Background: a servo motor bolts to its machine by this part, which also carries the output bearing. Distances are from the machine's mounting face, rearward.

Requirements:
- Machine side: 88 mm square, spigot 80 j6 standing 3 forward, four M6 screws on a 100 circle at 45°. Nothing but the spigot may stand proud of the face.
- Motor housing: joint face at 11; register bore 72, 5.5 deep, to be sealed with an O-ring 69 x 1.5; four M4 threads on 70 x 49.5, for screws 16 long with heads 7 across and 4 high.
- Bearing: 35 outside, 11 wide, front face at 9. Its outer ring slides, pushed rearward with 90 N by a wave washer 34.5 across that works at 1.5 high.
- The shaft passes at 14.9 diameter.
- Coil ends start 21.7 behind the face.
- Load: 300 N radial at the bearing; IP54 joints.
- Quantity: 6,000 a year.

The solid 11 mm corners that take the M6 screws are thick for pressure die casting, so the shield is cast in A356 in a gravity die, then turned and drilled.

The bearing's bore is 35.01, so the outer ring can slide. It ends in a lip at 7.5 mm, which leaves the washer its 1.5 mm. The boss stops at 20 mm, clear of the coil ends. Between boss and rim the metal is cast away from both sides to a 3.5 mm web; six drafted ribs, 3 mm thick at the crest, stiffen it under the 300 N. The shaft's opening is 24.

The M4 heads sink 4.5 mm, half a millimetre below the mounting face. Their 8 mm counterbores nick the spigot by about 1 mm, which leaves most of its rim to centre the motor. A relief at the spigot's foot lets the flange seat flat. The rear spigot is 71.97 across, and its 69.6 groove squeezes the O-ring by 0.3.

The part in CadQuery (millimetres):

```python
"""Front shield. z = 0 is the mounting face and Z points forward, so the brief's rearward distances are negative here."""

import cadquery as cq
from math import radians, tan

FLANGE, FLANGE_CORNER_D, FLANGE_T = 88, 115, 11
BOLT_CIRCLE, BOLT_HOLE = 100, 6.6
SPIGOT_D, SPIGOT_H, SPIGOT_CHAMFER = 80, 3, 0.7
RELIEF_W, RELIEF_DEPTH = 1.2, 0.3
RECESS_D, RECESS_FLOOR, RECESS_DRAFT = 70.5, -4, 4
HUB_D, HUB_FACE, HUB_PAD_D, HUB_PAD_H = 41, -1, 35, 0.2
OPENING_D = 24  # left open: this version has no oil seal, and the bearing's own seal closes it
CORE_DRAFT = 2.5
CAST_R = 2
CHAMFER = 0.5
REGISTER_D = 72
REGISTER_PLAY = 0.03
REGISTER_L = 5
REGISTER_ID = 66
REGISTER_R = (REGISTER_D - REGISTER_PLAY) / 2
GROOVE_D = 69.6
GROOVE_W = 2
GROOVE_FROM = 1.5
THREADS = {2.5: (0.45, 2.9), 3: (0.5, 3.4), 4: (0.7, 4.5), 5: (0.8, 5.5)}
FRONT_SCREW_GRID, FRONT_SINK_D, FRONT_SINK = (70, 49.5), 8, 4.5
FRONT_BEARING = (15, 35, 11, 21.4)
FRONT_BEARING_Z = -9
BORE_FIT = 0.01
WAVE_GAP = 1.5
FRONT_BOSS_D, FRONT_WEB_T, FRONT_RIBS, FRONT_RIB_TOP, RIB_T = 43, 3.5, 6, -13, 3
HOUSING_Z = -FLANGE_T
FRONT_BOSS_END = FRONT_BEARING_Z - FRONT_BEARING[2]
FRONT_LIP = FRONT_BEARING_Z + WAVE_GAP


def slope(angle):
    return tan(radians(angle))


def outline(*corners):
    """A closed outline; a corner's third number is its radius."""
    points = [c[:2] for c in corners]
    sketch = cq.Sketch().polygon(points + points[:1])
    for corner in corners:
        if len(corner) > 2:
            nearest = cq.selectors.NearestToPointSelector((*corner[:2], 0))
            sketch = sketch.vertices(nearest).fillet(corner[2]).reset()
    return sketch


def turned(*corners):
    """A half section (r, z) revolved about Z."""
    return cq.Workplane("XZ").placeSketch(outline(*corners)).revolve(360, (0, 0, 0), (0, 1, 0))


def register_spigot(face, way):
    """Corners of a spigot with its O-ring groove, from the joint face to its end; way is +1 or -1 along Z."""
    r, root = REGISTER_R, GROOVE_D / 2
    steps = [(r, 0), (r, GROOVE_FROM), (root, GROOVE_FROM), (root, GROOVE_FROM + GROOVE_W), (r, GROOVE_FROM + GROOVE_W),
             (r, REGISTER_L - CHAMFER), (r - CHAMFER, REGISTER_L)]
    return [(x, face + way * h) for x, h in steps]


def rib(width, floor, top, length):
    """A drafted rib with filleted roots, from the axis outward along X."""
    root, way = width / 2 + abs(top - floor) * slope(CORE_DRAFT), 1 if top > floor else -1
    half = [(root + 2, floor - way), (root + 2, floor), (root, floor, 1), (width / 2, top, 0.6)]
    section = outline(*half, *[(-c[0], *c[1:]) for c in half[::-1]])
    return cq.Workplane("YZ").placeSketch(section).extrude(length)


def front_recess():
    """The cast recess round the hub."""
    wall, hub = lambda z: RECESS_D / 2 + (z - SPIGOT_H) * slope(RECESS_DRAFT), HUB_D / 2
    top, pad = SPIGOT_H + 2, HUB_FACE + HUB_PAD_H
    return turned((0, top), (wall(top), top), (wall(RECESS_FLOOR), RECESS_FLOOR, 1),
                  (hub + (HUB_FACE - RECESS_FLOOR) * slope(2 * RECESS_DRAFT), RECESS_FLOOR, 1), (hub, HUB_FACE, 0.6),
                  (HUB_PAD_D / 2 + HUB_PAD_H, HUB_FACE), (HUB_PAD_D / 2, pad), (0, pad))


def front_pockets():
    """The cast pockets between bearing boss, ribs and spigot"""
    floor, out, draft = RECESS_FLOOR - FRONT_WEB_T, FRONT_BOSS_END - 2, slope(CORE_DRAFT)
    wall = lambda z: REGISTER_ID / 2 - (z - HOUSING_Z + REGISTER_L) * draft
    boss = lambda z: FRONT_BOSS_D / 2 + (z - FRONT_BOSS_END) * draft
    room = turned((boss(out), out), (boss(floor), floor, CAST_R), (wall(floor), floor, CAST_R), (wall(out), out))
    one_rib = rib(RIB_T, floor, FRONT_RIB_TOP, REGISTER_D / 2)
    for k in range(FRONT_RIBS):
        room = room.cut(one_rib.rotate((0, 0, 0), (0, 0, 1), 30 + k * 360 / FRONT_RIBS))
    return room


bore, spigot, corner = (FRONT_BEARING[1] + BORE_FIT) / 2, SPIGOT_D / 2, FLANGE_CORNER_D / 2
shield = (
    turned((OPENING_D / 2, SPIGOT_H), (spigot - SPIGOT_CHAMFER, SPIGOT_H), (spigot, SPIGOT_H - SPIGOT_CHAMFER),
           (spigot, -RELIEF_DEPTH), (spigot + RELIEF_W, -RELIEF_DEPTH), (spigot + RELIEF_W, 0), (corner, 0),
           (corner, -FLANGE_T + CHAMFER), (corner - CHAMFER, -FLANGE_T), *register_spigot(-FLANGE_T, -1),
           (REGISTER_ID / 2 - 2, -FLANGE_T - REGISTER_L), (REGISTER_ID / 2 - 2, FRONT_BOSS_END),
           (bore + CHAMFER, FRONT_BOSS_END), (bore, FRONT_BOSS_END + CHAMFER), (bore, FRONT_LIP),
           (OPENING_D / 2, FRONT_LIP))
    .intersect(cq.Workplane("XY").box(FLANGE, FLANGE, 4 * FLANGE_T))
    .cut(front_recess())
    .cut(front_pockets())
)
result = (
    shield.copyWorkplane(cq.Workplane("XY", origin=(0, 0, SPIGOT_H)))
    .polarArray(BOLT_CIRCLE / 2, 45, 360, 4).circle(BOLT_HOLE / 2).cutBlind(-SPIGOT_H - FLANGE_T)
    .rarray(*FRONT_SCREW_GRID, 2, 2).circle(THREADS[4][1] / 2).cutBlind(-SPIGOT_H - FLANGE_T)
    .rarray(*FRONT_SCREW_GRID, 2, 2).circle(FRONT_SINK_D / 2).cutBlind(-SPIGOT_H - FRONT_SINK)
)
```
